Two of these stiffen the root of a robot's horizontal arm, a 150 × 100 × 5 mm steel tube welded to an upright flange. Each stands under the tube, centred 61 mm from the arm's middle plane, and meets both tube and flange. The root carries 4.1 kN m, bending the arm down. Measured from the flange, the flange reaches 55 mm below the tube, a motor lies 57 mm below it from 150 to 370 mm out, a damper lies only 16 mm below it from 765 to 810 mm, and a drum begins at 837 mm. The yearly need is 300.

The bending moment is highest at the flange and falls along the arm, so the plate is deep at the root and tapers. It starts 52 mm deep, which leaves 3 mm of flange for the weld and 5 mm or more above the motor. With two plates 8 mm thick, the second moment of area at the root rises from 4.0 to about 7.6 million mm⁴, with the cut inner corner allowed for.

From 120 mm out, the lower edge rises evenly to a depth of 5 mm at 830 mm. There it passes over the damper with about 7 mm to spare, and a gradual end puts no sudden step in the tube's stiffness.

S235 matches the tube and welds without preheating. The weld that joins the tube to the flange runs through the plate's inner corner, and with a sharp corner there the bead would hold the plate off its seats. So that corner is cut off by 8 × 8 mm, which leaves room for the bead of a 5 mm wall. The outline and four holes are laser-cut; the holes take off 0.17 kg. Apart from the cut corner, which no hand meets, the free edges are broken by 0.3 mm by hand, as the long taper is awkward to clamp.

CAD program (OpenSCAD, mm):

```openscad
// Arm gusset.

$fn = 96;

EDGE_BREAK = 0.3;  // on cut edges that a hand meets
ARM_GUSSET = [[0, -8], [0, -52], [120, -52], [830, -5], [830, 0], [8, 0]];  // the inner corner is cut off to clear the tube's weld
ARM_GUSSET_T = 8;
GUSSET_HOLES = [[50, -26], [116, -26], [182, -24]];

eps = 0.01;

// Round holes through the plate, with both rims broken.
module pierce(d, spots) {
    r = d / 2;
    rim = r + EDGE_BREAK + eps;
    for (p = spots)
        translate(p)
            rotate_extrude()
                polygon([
                    [0, -eps],
                    [rim, -eps],
                    [r, EDGE_BREAK],
                    [r, ARM_GUSSET_T - EDGE_BREAK],
                    [rim, ARM_GUSSET_T + eps],
                    [0, ARM_GUSSET_T + eps]
                ]);
}

// The outline at the plate's faces: only the free edges, from the
// lower inner corner round to the tip, are drawn in.
module face_outline() {
    intersection() {
        polygon(ARM_GUSSET);
        offset(delta = -EDGE_BREAK)
            polygon([[-10, -52], ARM_GUSSET[2], ARM_GUSSET[3], [830, 10], [-10, 10]]);
    }
}

// dressed by hand: its taper suits no vise
module plate() {
    hull() {
        linear_extrude(ARM_GUSSET_T)
            face_outline();
        translate([0, 0, EDGE_BREAK])
            linear_extrude(ARM_GUSSET_T - 2 * EDGE_BREAK)
                polygon(ARM_GUSSET);
    }
}

difference() {
    plate();
    pierce(32, GUSSET_HOLES);
    pierce(20, [[246, -21]]);
}
```
